This is the top cover of an indoor switchgear cabinet whose fans blow warm air into the space beneath it.

Requirements, with x from the cabinet's middle, y from the frame's front face to the rear, and z from the frame's top edge:
- Covers a frame 800 mm wide and 520 mm deep, and a back panel that stands 7 mm behind the frame.
- Rests on four steel blocks with tops at z = 28.5, each tapped M12, at x ±370 and y 60 and 492. Slings attach to the blocks, so the cover carries no lifting load.
- Lets part of the exhaust out at the front, above the door. A fine screen behind the openings, folded back under the overhang onto the frame, keeps probes out.
- May overhang the front by up to 30 mm.
- Can be taken off from above.
- Painted like the cabinet; 200 a year.

With no load but its own weight, the cover can be thin. I use 1.5 mm steel, punched, folded into a pan and powder coated. Two hundred a year doesn't pay for a drawing tool, and four folded rims make the flat sheet stiff enough.

The rim is 30 mm deep: the sheet rests on the blocks at 28.5 mm and the rim comes down to the frame's top edge. The pan is 800 wide, flush with the frame, and 550 deep. It stands 20 mm out in front as an eave and 10 mm behind, which covers the back panel.

Exhaust leaves through 66 upright slots, 18 × 4 mm, in the front rim. They open about 4,500 mm². At a pitch of 9.5 mm, 5.5 mm of steel stays between them, and they end short of the fold so it doesn't pull them out of shape.

Four 13.5 mm holes take the M12 bolts with clearance for the welded blocks.

CAD program (FreeCAD, mm):

```python
"""Roof. The origin is the middle of its top face, 255 mm behind the frame's front face and 30 mm above the frame's top edge."""

import math

import FreeCAD as App
import Part
from FreeCAD import Vector

UP = Vector(0, 0, 1)
BACK = Vector(0, 1, 0)
SKIN = 1.5
FRAME = 2
BEND_RADII = {SKIN: 2}
CLEAR = {3: 3.4, 4: 4.5, 5: 5.5, 6: 6.6, 8: 9, 12: 13.5}
WIDTH = 800
ROOF_RIM, ROOF_DEPTH, EAVE = 30, 550, 20
ROOF_Y = ROOF_DEPTH / 2 - EAVE
LIFT_HOLE = 28
LIFT_YS = (60, 492)
ROOF_SLOTS, ROOF_SLOT_PITCH = 66, 9.5
ROOF_SLOT = (18, 4)  # ends short of the bend


def spread(count, pitch):
    return [pitch * (k - (count - 1) / 2) for k in range(count)]


def grid(us, vs):
    return [(u, v) for u in us for v in vs]


def pads(wide, high, z0, z1, points):
    return [Part.makeBox(wide, high, z1 - z0, Vector(x - wide / 2, y - high / 2, z0)) for x, y in points]


def rounds(d, z0, z1, points):
    return [Part.makeCylinder(d / 2, z1 - z0, Vector(x, y, z0)) for x, y in points]


def line(a, b):
    return Part.LineSegment(a, b).toShape()


def arc(a, b, c):
    return Part.Arc(a, b, c).toShape()


def slots(size, points, y, depth):
    """Upright slots at points (x, z), from y on toward +y."""
    long, wide = size
    r, h = wide / 2, (long - wide) / 2
    solids = []
    for x, z in points:
        a, b = Vector(x - r, y, z - h), Vector(x + r, y, z - h)
        c, d = Vector(x + r, y, z + h), Vector(x - r, y, z + h)
        wire = Part.Wire([
            arc(a, Vector(x, y, z - h - r), b),
            line(b, c),
            arc(c, Vector(x, y, z + h + r), d),
            line(d, a),
        ])
        solids.append(Part.Face(wire).extrude(BACK * depth))
    return solids


def folded(t, x, deep, length):
    """Sheet folded square at x and -x, with its face on z = 0, running along y."""
    radius = BEND_RADII[t]
    bend = radius + t
    inner, c, y = x - t, x - bend, -length / 2
    m, n = bend * math.sqrt(0.5), radius * math.sqrt(0.5)

    def at(u, v):
        return Vector(u, y, v)

    wire = Part.Wire([
        line(at(x, -deep), at(x, -bend)),
        arc(at(x, -bend), at(c + m, m - bend), at(c, 0)),
        line(at(c, 0), at(-c, 0)),
        arc(at(-c, 0), at(-c - m, m - bend), at(-x, -bend)),
        line(at(-x, -bend), at(-x, -deep)),
        line(at(-x, -deep), at(-inner, -deep)),
        line(at(-inner, -deep), at(-inner, -bend)),
        arc(at(-inner, -bend), at(-c - n, n - bend), at(-c, -t)),
        line(at(-c, -t), at(c, -t)),
        arc(at(c, -t), at(c + n, n - bend), at(inner, -bend)),
        line(at(inner, -bend), at(inner, -deep)),
        line(at(inner, -deep), at(x, -deep)),
    ])
    return Part.Face(wire).extrude(BACK * length)


def pan(wide, high, deep):
    """A skin panel with its face on z = 0 and four flanges toward -z that lap at the corners."""
    x, y, bend, lap = wide / 2, high / 2, BEND_RADII[SKIN] + SKIN, SKIN + 0.2
    sides = folded(SKIN, x, deep, high - 2 * bend)
    ends = folded(SKIN, y, deep, wide - 2 * bend).rotated(Vector(0, 0, 0), UP, 90)
    flanges = pads(SKIN, high, -deep, -bend, grid(spread(2, wide - SKIN), [0]))
    flanges += pads(wide - 2 * lap, SKIN, -deep, -bend, grid([0], spread(2, high - SKIN)))
    return sides.fuse(ends).removeSplitter().multiFuse(flanges).removeSplitter()


part = pan(WIDTH, ROOF_DEPTH, ROOF_RIM)
vents = slots(ROOF_SLOT, grid(spread(ROOF_SLOTS, ROOF_SLOT_PITCH), [-ROOF_RIM / 2]), -ROOF_DEPTH / 2, SKIN)
part = part.cut(vents)
part = part.cut(rounds(CLEAR[12], -SKIN, 0, grid(spread(2, WIDTH - 2 * (FRAME + LIFT_HOLE)), [y - ROOF_Y for y in LIFT_YS])))

result = part
Part.show(result)
```
